Leads that stick up from a control board and a safety relay could be caught by a rotating skirt just above them. I want a lid that keeps them down.

Origin is the middle of four posts, on the plate they stand on; y points to the rear. The posts are at 234 × 96, tops 50 high, with M4 threads. Under the lid, board and relay together reach from x = −108 to 102 and y = −45 to 45, and up to 45.5 high. Leads leave the relay rearward and bend within y = 70. The skirt's lower edge passes 60 above the plate.

It carries only its own weight and the push of a few cables. 300 vehicles a year, one each.

There are 10 mm between the posts' tops and the skirt. A flat sheet 1.5 thick with low M4 button heads takes 3.7 of them and leaves about 6. A folded lid would be stiffer, but the posts already support this one near its corners, and open sides let leads in and heat out.

The sheet is 250 × 136 and sits off centre on its posts. In front it ends 6 mm beyond them. At the rear it runs on by 34, to y = 82, so that it covers the leads' bends as well as the relay. Beyond the posts at each end it has 8 mm.

It is laser cut from aluminium 5052, which needs no coating indoors. The corners are rounded by 8, and the four holes are 4.5.

The model, in CadQuery:

```python
"""Hood. Roofs control board and safety relay, and keeps their leads from the skirt.
Here the middle of the posts is at x = -102, y = 0, and z = 0 is the lid's underside, on the posts' tops, 50 above the plate."""

import cadquery as cq

HOOD = (250, 136, 1.5)
HOOD_AT = (-102, 14)
HOOD_GRID = (234, 96)
CLEAR = {3: 3.4, 4: 4.5, 5: 5.5, 6: 6.6, 8: 9}  # clearance holes


def grid(dx, dy, centre=(0, 0)):
    """The corners of a rectangle; two points if one side is 0."""
    return list(dict.fromkeys((centre[0] + i * dx / 2, centre[1] + j * dy / 2) for j in (-1, 1) for i in (1, -1)))


HOOD_POSTS = grid(*HOOD_GRID, (HOOD_AT[0], 0))

hood = (
    cq.Workplane("XY")
    .center(*HOOD_AT)
    .rect(*HOOD[:2])
    .extrude(HOOD[2])
    .edges("|Z")
    .fillet(8)
)
holes = cq.Workplane("XY").pushPoints(HOOD_POSTS).circle(CLEAR[4] / 2).extrude(HOOD[2])

result = hood.cut(holes)
```
